A lifting cylinder's rod ends in an eye, 33 mm wide, for a 50 mm pin. Two of these parts, one on each side of the eye, link that pin to a beam lower down and further out. From the pin, with x outward and z up, the beam's M24 threads lie at x = 375, 435, 605 and 665, each at z = -485 and -605. The beam's face is 32.5 mm from the eye's middle plane. At the bolts, blocks 35 mm thick fill the gap between the two parts. Between the pin and the bolts, a cross bar in the way of both parts fills x = 255 to 305 and rises to z = -185 at times. The pin is kept by a plate on two M8 bolts, at x = 37 and 22 mm above and below the axis. Each part carries up to 38 kN, and 48 are needed a year.

The pull has to pass over the cross bar and down its far side, so the part is a large hook. I cut it from S355 plate. Between the eye and the beam's face there is 16 mm; 15 mm plate leaves 1 mm of play at the eye.

The arm's lower edge is at z = -150, 35 mm above the bar's highest place, and the upright limb starts at x = 335, 30 mm beyond it. The inner corner has a 40 mm radius, because the bending peaks there.

Just below that corner the limb is 255 mm wide, with its middle 462 mm from the pin. 38 kN x 462 mm would give about 108 N/mm² in a straight bar, and the direct pull adds 10. The bend crowds the stress toward its inner edge: with radii of 40 and 295 mm, the curved-beam formula gives about 252 there, so 262 in all. S355 yields at 355, so the corner holds. The outer edge slopes, so the limb widens toward the bolts.

Eight 26 mm holes take the M24 bolts. The eye has a 55 mm radius and is bored after cutting, for the pin's fit.

The model, in OpenSCAD:

```openscad
// Lift lug, drawn flat: the origin is on the pin's axis, x points outward, y points up and z runs along the pin.

$fn = 96;
eps = 0.01;

BOTH = [1, -1];
CLEAR_24 = 26;  // ISO 273
FRAME_GAP = 110;  // the beam's top, below a level that is HANGER_PIN_Z under the pin
BEAM_H = 250;
BEAM_Z = FRAME_GAP + BEAM_H / 2;
KEEPER_HOLES = [[17, 22], [17, -22]];
KEEPER_BITE = 5;
LIFT_RAM_PIN = 50;
LIFT_LUG_T = 15;
LIFT_LUG_R = 55;
HANGER = [[200, -150], [335, -150], [335, -645], [705, -645], [705, -445], [480, LIFT_LUG_R]];
HANGER_PIN_Z = 310;
HANGER_THROAT = 40;
HANGER_SEAT_X = [405, 635];
HANGER_BOLTS = [for (a = BOTH, b = BOTH) [30 * a, 60 * b]];
PIN_CHAMFER = 1;

function shifted(points, by) = [for (p = points) p + by];

function arc(centre, r, from, to) =
    let (step = sign(to - from) * 360 / $fn)
    [for (a = [from : step : to]) centre + r * [cos(a), sin(a)]];

function keeper_holes(pin) = shifted(KEEPER_HOLES, [pin / 2 - KEEPER_BITE, 0]);

module drill(points, d, t) {
    for (p = points)
        translate(p)
            cylinder(d = d, h = t + 2 * eps, center = true);
}

// Pin bore, chamfered at both faces
module pin_bore(pin, t, c) {
    r = pin / 2;
    rotate_extrude()
        polygon([
            [0, -t / 2 - eps],
            [r + c + eps, -t / 2 - eps],
            [r, -t / 2 + c],
            [r, t / 2 - c],
            [r + c + eps, t / 2 + eps],
            [0, t / 2 + eps]
        ]);
}

// Pin at the origin; the outline runs from under the eye round to its top, and has a square throat at its second corner.
module eye_plate(pin, radius, t, outline, throat) {
    difference() {
        linear_extrude(height = t, center = true)
            polygon(concat(
                [outline[0]],
                arc(outline[1] - [throat, throat], throat, 90, 0),
                [for (i = [2 : len(outline) - 1]) outline[i]],
                arc([0, 0], radius, 90, 270)
            ));
        pin_bore(pin, t, PIN_CHAMFER);
        drill(keeper_holes(pin), 8, t);
    }
}

HANGER_HOLES = [for (x = HANGER_SEAT_X) each shifted(HANGER_BOLTS, [x, -HANGER_PIN_Z - BEAM_Z])];

difference() {
    eye_plate(LIFT_RAM_PIN, LIFT_LUG_R, LIFT_LUG_T, HANGER, HANGER_THROAT);
    drill(HANGER_HOLES, CLEAR_24, LIFT_LUG_T);
}
```
